This plate closes the round recess in the back of a tool holder and carries its electrical socket, in coolant mist and under the push and pull of a hand on the plug. It also shuts the Ø26 bore that opens in the recess's floor and carries cooling air at 0.3 bar. The recess is Ø44 with four M3 threads in its floor, on a 34 mm circle at 45° to the upright; the socket has an M16 thread 11.5 mm long, a Ø19 flange that bears from inside, and a nut 18 mm across flats and 2 mm thick outside. Make 25 a year.

All of this can be done by a flat disc, so it is laser-cut from stainless 304 sheet and tumbled to take off the burr. No bend or machining is needed. Bare steel on steel would leak, so a film of non-setting sealant goes between disc and floor, and under the socket's flange; it keeps the air in and the mist out.

At Ø43.6 it drops into the recess with 0.2 mm all round. The middle hole is 16.2 for the M16 socket. Four holes of 3.4 pass the M3 screws and leave 3.1 mm of steel to the rim.

Two millimetres of thickness are stiff enough for a plug pulled by hand, since the screws sit only 17 mm from the centre. With the 2 mm nut on, 7.5 mm of the socket's thread still stand free for the plug's ring.

CAD program (CadQuery, mm):

```python
"""Rear plate."""

import cadquery as cq

REAR_PLATE_D = 43.6
REAR_PLATE_T = 2
REAR_PCD = 34
REAR_M = 3
SOCKET_HOLE = 16.2
CLEAR = {1.6: 1.9, 3: 3.4, 4: 4.5, 8: 9}

result = (
    cq.Workplane("XY")
    .circle(REAR_PLATE_D / 2)
    .circle(SOCKET_HOLE / 2)
    .extrude(REAR_PLATE_T)
    .faces(">Z")
    .workplane(origin=(0, 0, REAR_PLATE_T))
    .polarArray(REAR_PCD / 2, 45, 360, 4)
    .hole(CLEAR[REAR_M])
)
```
